A drone's front arm folds 120° aft for transport, and this is the fixed half of its joint. From the joint's outer seam (X outward, Y aft, Z up), a 45 x 1 mm tube ends at X = -26; the arm's tongue, 30 mm high with a 1 mm washer below it and 1 mm of room above, turns on two 10 mm pins at X = -11.5, Y = 21, with two 20 mm disc springs outside the lower one, and its heel reaches 11 mm from that axis. Its clamping face passes through (-7.5, -13.5), slants 30° to the arm and has M5 threads at Z = ±9.5; six wires, four of 3.5 mm in an upright row and two of 1.6 mm beside it, cross at the pins' axis, the rotors lift with 61 N at X = 340, and 40 joints are built a year for both sides of the aircraft. At X = -34 an M3 set screw goes through the top of the tube into this part (on the aircraft's right, through the underside), and a printed wire guide, 39.6 mm across and 35.6 mm high over its flats, is bonded inside this part from X = -26 inboard.

Lift gives 61 N x 352 mm = 21 N m at the hinge. I mill a fork from 6061, with 32 mm between two ears of 4 mm. Their middles are 36 mm apart, so if the pins took everything, each ear would carry 600 N, or 15 MPa in its bore.

The front wall follows the tongue's slant. The two M5 screws then pull 21 mm from the hinge; square across the arm they would have only 4 mm. Their heads sit in 12 mm bores over 5 mm of metal. The fork's floor lies 8.3 mm inboard of the hinge axis, where the tongue's heel lands at 120°.

A 17 mm high window lets the wires through between the pins, and a hollow spigot is bonded into the tube. The fork is symmetrical about the arm's plane, with both ears faced for the springs, so one piece serves both sides turned over. The slanted wall needs its own set-up on an angle plate.

The part in CadQuery (millimetres):

```python
"""Fold socket. The collar at the shoulder: a fork, whose slanted front wall and two ears carry the arm."""

import math
import cadquery as cq

COLLAR = 26  # length of the fold socket, between shoulder and arm
GAP = 0.3
LEAD_IN = 0.5
ROOT_R = 25
SPAR_D, SPAR_WALL = 45, 1  # the tube's diameter and wall
SPIGOT_L = 16
SPIGOT_BORE = 40
SPIGOT_FLAT = 18
SPIGOT_SCREW = 8
SPIGOT = SPAR_D - 2 * SPAR_WALL - GAP
WIRE_WAY_R = 3.2
HINGE = (-11.5, 21)
HINGE_R = 8
LUG_BACK = 0.3
EAR_H = 40
EAR_FILLET = 5.2
EAR_FACE = 21
FORK_H = 32
FORK_R = 5.2
PIN_D = 10
LOCK_AT, LOCK_Z, LOCK_LEAN, LOCK_BORE = (-7.5, -13.5), 9.5, 30, 12  # each M5 screw clamps the tongue's slanted face, at a lever of 21 about the hinge
LOCK_GRIP = 5
LOCK_HOLE = 5.5
WINDOW_Y, WINDOW_H, WINDOW_MOUTH = (3, 18), 17, (23, 4)  # the wires cross the joint upright, at the hinge's axis


def polar(radius, degrees, about=(0, 0)):
    return about[0] + radius * math.cos(math.radians(degrees)), about[1] + radius * math.sin(math.radians(degrees))


def across(x):
    """A workplane across the collar's axis."""
    return cq.Workplane("YZ", origin=(x, 0, 0))


def cup():
    """Inside a spigot: the flats leave metal for the set screw, and clock a wire guide."""
    flats = across(-COLLAR).rect(2 * SPIGOT_BORE, 2 * SPIGOT_FLAT).extrude(-SPIGOT_L)
    return (
        across(-COLLAR)
        .circle(SPIGOT_BORE / 2)
        .extrude(-SPIGOT_L)
        .intersect(flats)
        .edges("|X")
        .edges("<Z or >Z")
        .fillet(FORK_R)
    )


def spigot():
    """The cup that is bonded into a spar, with its lead-in."""
    screw = cq.Workplane("XY", origin=(-COLLAR - SPIGOT_SCREW, 0, 0)).circle(3 / 2).extrude(SPIGOT)
    return (
        across(-COLLAR)
        .circle(SPIGOT / 2)
        .extrude(-SPIGOT_L)
        .faces("<X")
        .chamfer(LEAD_IN)
        .cut(cup())
        .cut(screw)
    )


LUG_STOP = HINGE_R + LUG_BACK
FORK_FLOOR, EAR_REACH, EAR_FRONT = HINGE[0] - LUG_STOP, HINGE[1] + HINGE_R, HINGE[0] + HINGE_R
LOCK_FACE = cq.Plane(
    origin=(*LOCK_AT, 0), xDir=(*polar(1, -LOCK_LEAN), 0), normal=(*polar(1, 270 - LOCK_LEAN), 0)
)  # its Z points to the screws' heads
LOCK_CORNER = (FORK_FLOOR - LOCK_AT[0]) / math.cos(math.radians(LOCK_LEAN))  # where that face meets the fork's floor
LOCK_SPOTS = [(0, LOCK_Z), (0, -LOCK_Z)]


def lock_point(along):
    return polar(along, -LOCK_LEAN, LOCK_AT)


def opening(start, end, high, corner):
    return (
        cq.Sketch()
        .push([((start + end) / 2, 0)])
        .rect(end - start, high)
        .reset()
        .vertices()
        .fillet(corner)
        .reset()
    )


FORK, LOCK_POCKET = (lock_point(LOCK_CORNER)[1], EAR_REACH + 2 * FORK_R, FORK_H, FORK_R), (LOCK_CORNER, -LOCK_CORNER + FORK_R, FORK_H, FORK_R)
WINDOW, MOUTH = (*WINDOW_Y, WINDOW_H, WIRE_WAY_R), (WINDOW_Y[0], WINDOW_MOUTH[0], WINDOW_H, WIRE_WAY_R)

ears = across(-COLLAR).center(EAR_REACH / 2, 0).rect(EAR_REACH, EAR_H).extrude(COLLAR + EAR_FRONT)
socket = across(-COLLAR).circle(ROOT_R).extrude(COLLAR + EAR_FRONT).union(ears)
socket = socket.edges("|X").edges("<Y").fillet(EAR_FILLET)
socket = socket.edges("|Z").edges(">Y").edges(">X").fillet(HINGE_R)
socket = socket.union(across(EAR_FRONT).circle(ROOT_R).extrude(-GAP - EAR_FRONT))
socket = socket.union(spigot())

for section, floor in ((FORK, FORK_FLOOR), (MOUTH, FORK_FLOOR - WINDOW_MOUTH[1]), (WINDOW, -COLLAR)):
    socket = socket.cut(across(0).placeSketch(opening(*section)).extrude(floor))
socket = socket.cut(cq.Workplane(LOCK_FACE).placeSketch(opening(*LOCK_POCKET)).extrude(-2 * ROOT_R))

ear_faces = (
    cq.Workplane("XY", origin=(0, 0, EAR_H / 2))
    .pushPoints([HINGE])
    .circle(EAR_FACE / 2)
    .extrude(ROOT_R - EAR_H / 2)
    .mirror("XY", union=True)
)
socket = socket.cut(ear_faces)
socket = (
    socket.copyWorkplane(cq.Workplane("XY", origin=(0, 0, ROOT_R)))
    .pushPoints([HINGE])
    .hole(PIN_D)
)
socket = (
    socket.copyWorkplane(cq.Workplane(LOCK_FACE).workplane(offset=ROOT_R))
    .pushPoints(LOCK_SPOTS)
    .cboreHole(LOCK_HOLE, LOCK_BORE, ROOT_R - LOCK_GRIP, ROOT_R + 1)
)

result = socket
```
